Job: hold a front motor of a quadcopter, 35 mm across, pulling 20 N. One shape must serve left and right, 6,000 a year, and must not go in upside down.

For the left-hand side, in mm from the centre line, midway between the motor rows, y towards the tail:

- Rotor axis (122.5, -98). Four M3 screws on a 19 circle; the shaft end needs 7 clear.
- The root lies in a 6 mm slot between two plates, which reach 8.8 beyond the outer screw.
- M3 screws cross the slot at (32.5, -81.3) and (15.5, -78.2). A third, at (0, -75.3), is shared with the opposite arm, whose root ends at the centre line. It stays in while an arm is changed.

All these points lie on one line, 10.5° ahead of sideways. The tip may take a 100 N upward knock, 28 mm past the rotor axis. Motor wires lie along the top.

The slot fixes the thickness at 6 mm. Carbon-epoxy twill is routed with its fibres along the shank, which tapers from 14.6 to 11.9 mm. At the outer screw the knock gives 100 N x 119.5 mm / (10.5 x 6² / 6 mm³) = 190 MPa, against 600 MPa.

The third screw stays in, so the root has half a 3.2 mm notch there, and the arm slides out along its own line. The end face follows the craft's centre line, 0.1 mm short of it, and so is skewed 10.5 degrees to the arm. Turned over, the arm fits the other side. Upside down, its corner would reach about 2 mm into the opposite root, once that is in.

The pad is 24 mm wide and leaves 3.7 mm of sheet outside the motor screws. A pointed tip ends 30 mm past the rotor axis, 13 mm beyond the motor, to take knocks for it. Chamfered edges spare the wires.

CAD program (FreeCAD, mm):

```python
"""Front arm, as it lies on the left-hand side.

The origin is the rotor axis, at the arm's underside; +x points to the tip.
Points given "in the frame" are measured as in the brief: from the centre line, midway between the motor rows.
"""

import FreeCAD as App
import Part
from FreeCAD import Vector
from math import cos, radians, sin, tan

ARM_T = 6
EDGE_BREAK = 0.3  # chamfer on every routed edge: it spares wires and straps, and leads an arm in between the plates
M3_HOLE = 3.2  # ISO 273 fine: 0.2 of play
LEAD_IN = 0.3  # where a screw enters a hole
FRONT_MOTOR = (122.5, -98)
FRONT_ANGLE = -10.5


def on_arm(motor, angle, x):
    """The point of an arm's centre line at x."""
    return (x, motor[1] + (x - motor[0]) * tan(radians(angle)))


def beside(point, angle, along, across):
    """The point that lies along and across an arm from another."""
    a = radians(angle)
    return (point[0] + along * cos(a) - across * sin(a), point[1] + along * sin(a) + across * cos(a))


NUT_X = 32.5
POST_X = 15.5
FRONT_NUT = on_arm(FRONT_MOTOR, FRONT_ANGLE, NUT_X)
FRONT_KEY = on_arm(FRONT_MOTOR, FRONT_ANGLE, 0)  # a screw on the centre line keys each pair of roots
FRONT_POST = on_arm(FRONT_MOTOR, FRONT_ANGLE, POST_X)
MOTOR_PCD = 19  # 2807 motor base: four M3 on a 19 mm circle
SHAFT_HOLE = 8
ROOT_HALF = 7.3
ROOT_GAP = 0.2  # takes the router's tolerance; the play of the screws lets a pair of roots butt
ROOT_R = 1
PAD = [(-19, 5.9, 14), (-8.3, 12.6, 6), (0, 10.6, 9), (7.4, 12.5, 6), (17.5, 7.3, 40)]  # from the neck outward
SPEAR = (41.5, 0, 4.6)
SPEAR_WINDOW = [(11, -5, 1.8), (23, 0, 2.1), (11, 5, 1.8)]


def rounded(corners):
    """A polygon with a radius at each corner: straights and tangent arcs."""
    points = [Vector(x, y, 0) for x, y, _ in corners]
    bends = []
    for before, corner, after, (_, _, radius) in zip(points[-1:] + points, points, points[1:] + points, corners):
        way_in, way_out = (corner - before).normalize(), (after - corner).normalize()
        half_turn = way_in.getAngle(way_out) / 2
        setback = radius * tan(half_turn)
        inward = (way_out - way_in).normalize()
        middle = corner + inward * (radius / cos(half_turn) - radius)
        bends.append((corner - way_in * setback, middle, corner + way_out * setback))
    edges = []
    for (start, middle, end), following in zip(bends, bends[1:] + bends):
        edges.append(Part.Arc(start, middle, end).toShape())
        edges.append(Part.LineSegment(end, following[0]).toShape())
    return Part.Face(Part.Wire(edges))


def hole(point, diameter):
    """A cutter for a plain hole through the arm."""
    return Part.makeCylinder(diameter / 2, ARM_T, Vector(point[0], point[1], 0))


def screw_holes(points):
    """Cutters for M3 clearance holes with a lead-in at both faces, for screws that go down or up."""
    cutters = []
    for x, y in points:
        cutters.append(hole((x, y), M3_HOLE))
        for z, way in ((ARM_T, -1), (0, 1)):
            cutters.append(
                Part.makeCone(M3_HOLE / 2 + LEAD_IN, M3_HOLE / 2, LEAD_IN, Vector(x, y, z), Vector(0, 0, way))
            )
    return cutters


def break_edges(plate):
    edges = [e for e in plate.Edges if e.BoundBox.ZLength < ARM_T / 2]
    return plate.makeChamfer(EDGE_BREAK, edges)


def arm(motor, angle, root, screws, key):
    """An arm of the +x side; turned over, it serves the other. Its root's corners, screws and key are given in the frame."""

    def local(point):
        return beside((0, 0), -angle, point[0] - motor[0], point[1] - motor[1])

    corners = [(*local(c), c[2]) for c in root] + [(x, -y, r) for x, y, r in PAD] + [SPEAR] + PAD[::-1]
    plate = rounded(corners).extrude(Vector(0, 0, ARM_T))
    plate = plate.cut(rounded(SPEAR_WINDOW).extrude(Vector(0, 0, ARM_T)))
    plate = plate.cut(hole((0, 0), SHAFT_HOLE))
    plate = break_edges(plate)

    cutters = [hole(beside((0, 0), 45 + 90 * i, MOTOR_PCD / 2, 0), M3_HOLE) for i in range(4)]
    cutters += screw_holes([local(p) for p in screws])
    cutters.append(hole(local(key), M3_HOLE))  # half a notch round the centre screw
    for cutter in cutters:
        plate = plate.cut(cutter)
    return plate


half = ROOT_HALF / cos(radians(FRONT_ANGLE))
root = [(ROOT_GAP / 2, FRONT_KEY[1] + side * half, ROOT_R) for side in (1, -1)]

result = arm(FRONT_MOTOR, FRONT_ANGLE, root, [FRONT_NUT, FRONT_POST], FRONT_KEY)
Part.show(result)
```
